- Hangs a removable cover panel on a machine's frame. Two hooks carry a panel of up to 12 kg; screws elsewhere hold it in. Six of a machine's eight panels have their hooks 115 mm above the lower edge, the other two near the upper edge.
- Rail: 30 mm square tube with 5 mm corners, painted, level. Its near side is 16 mm behind the panel's outer face.
- Panel: 1.5 mm steel sheet, painted after the hook is on. Nothing may show on its outside.
- One person lifts the panel a few millimetres and takes it straight off.
- The hook should also set the panel's distance from the rail.
- Indoors, dry.
- 800 a year.

Each hook carries 60 N. That is little, so I use the panel's own 1.5 mm DC01 sheet, which spot-welds to it and takes the same powder coat. The welds would dent the panel's outside, so the electrode on that side is broad and flat, and what mark is left is dressed flush before painting.

The hook is a small angle: a 22 mm tab flat on the panel's inside, and an arm on edge that reaches over the rail. On edge, the arm is 25 mm high above the rail. Even with the load at the rail's far side, 60 N × 46 mm / 156 mm³ gives 18 MPa.

A notch 31 mm wide straddles the 30 mm rail, which leaves 0.5 mm either way on bare metal. Less won't do: paint on rail and notch takes up to 0.4 mm, and a cold-formed tube may be 0.5 mm over size, so with a notch of 30.6 mm the hook would at worst be 0.3 mm too tight to go on. At 31 mm a true tube has 0.3 mm either way after painting, and the largest still goes in, with 0.1 mm to spare. The arm drops 4.5 mm on both sides of the rail. That keeps a panel hooked near its top from swinging off, yet a short lift frees it. A panel hooked near its foot has its centre of mass some 300 mm above the rail and in front of it. Without its screws it leans out at the top, and so shallow a notch is no safe hold against that: keep a hand on the panel from before the last screw is out, and until the first is back in. One laser-cut blank and one bend make the part without a die.

The part in CadQuery (millimetres):

```python
"""Panel hook. z = 0 is the top of the rail that it hangs on."""

import cadquery as cq

SHEET, RETURN = 1.5, 16
HOOK_TAB = (22, 25)
TUBE = 30
HOOK_DROP = 4.5

# The inner bend radius is SHEET
bend_x, bend_y = 2 * SHEET, 3 * SHEET
top_y = RETURN + TUBE + 8

hook = (
    cq.Workplane("XY", origin=(0, 0, -HOOK_DROP))
    .moveTo(0, top_y)
    .lineTo(0, bend_y)
    .tangentArcPoint((bend_x, SHEET), relative=False)
    .lineTo(HOOK_TAB[0], SHEET)
    .lineTo(HOOK_TAB[0], 2 * SHEET)
    .lineTo(bend_x, 2 * SHEET)
    .tangentArcPoint((SHEET, bend_y), relative=False)
    .lineTo(SHEET, top_y)
    .close()
    .extrude(HOOK_DROP + HOOK_TAB[1])
)

# 0.5 wider than the rail on each side, for paint and an oversize tube
notch = cq.Workplane("XY", origin=(0, RETURN - 0.5, -HOOK_DROP)).box(
    SHEET, TUBE + 1, HOOK_DROP, centered=False
)

result = hook.cut(notch)
```
